Requirements for the hub of a truck's swinging side guard:

- It joins a flat steel guard plate, 10 mm thick, to a round vertical pivot of 28 mm.
- The plate meets it edge-on and is welded over a height of 70 mm, from 2 to 72 mm above the hub's foot.
- The pivot passes right through and ends 78 mm above the foot, where it is welded in.
- The hub's foot stands on a fixed post, 45 mm outside with a 32 mm opening, and is lifted off it when the guard swings.
- A person may sit on the guard's end, 700 N at 525 mm from the axis.
- Indoor use, painted. 80 a year.

A thick ring does the whole job, so the hub is a turned S235 sleeve, 40 mm outside and 78 mm tall.

The outside diameter comes from the post. Its opening is 32 mm, so 40 mm leaves a 4 mm wide rim for the guard to stand on, still inside the post's 45 mm. It also leaves a wall of 6 mm to weld the 10 mm plate to.

The height lets the plate's full 70 mm edge be welded. At the hub's surface the load makes 700 N × 505 mm = 354 Nm. Two fillets with 3.5 mm throats carry that with about 62 MPa.

The bore is 28.1 mm, a close sliding fit that holds the pivot straight while its top is welded. A 0.5 mm chamfer at the foot leads the pivot in.

At the top the bore has a 3 mm chamfer at 45°, the groove for the pivot's weld. The pivot ends flush with the hub, so at a sharp edge a bead would lie mostly on the surface, yet this weld alone keeps the guard from turning on its pivot. If the same 700 N pushes the guard's end sideways, the weld has to hold 700 N × 525 mm = 368 Nm. Round the 28 mm pivot, a weld 3 mm deep carries that with about 100 MPa in shear. One that bites only 1 mm deep would see 300 MPa, and S235 yields in shear at about 136 MPa. The groove still leaves 2 mm of flat rim inside the outer chamfer.

CAD program (build123d, mm):

```python
"""Guard hub."""

from functools import cache
from build123d import *

ADD = Mode.ADD
GUARD_HUB_H = 78
SPIGOT_D = 28


def outline(corners, plane=Plane.XY):
    """A closed outline through corners (u, v) or (u, v, radius)."""
    with BuildSketch() as sketch:
        Polygon(*[c[:2] for c in corners], align=None)
        for u, v, radius in (c for c in corners if len(c) > 2):
            fillet(sketch.vertices().sort_by_distance((u, v, 0))[0], radius)
    return plane * sketch.sketch


def spin(corners, place=Location(), mode=ADD):
    """Revolves corners (r, z) or (r, z, chamfer) about the z axis of place."""
    points, section = [Vector(*c[:2]) for c in corners], []
    for k, (p, c) in enumerate(zip(points, corners)):
        near = (points[k - 1], points[(k + 1) % len(points)])
        section += [p + (q - p).normalized() * c[2] for q in near] if len(c) > 2 else [p]
    revolve(outline([(p.X, p.Y) for p in section], Plane.XZ).moved(place), Axis.Z.located(place), mode=mode)


@cache
def make_guard_hub():
    """z = 0 stands on the post. The chamfer at the bore's top is the groove for the pivot's weld."""
    with BuildPart() as part:
        spin([(SPIGOT_D / 2 + 0.05, 0, 0.5), (20, 0), (20, GUARD_HUB_H, 1), (SPIGOT_D / 2 + 0.05, GUARD_HUB_H, 3)])
    return part.part


result = make_guard_hub()
```
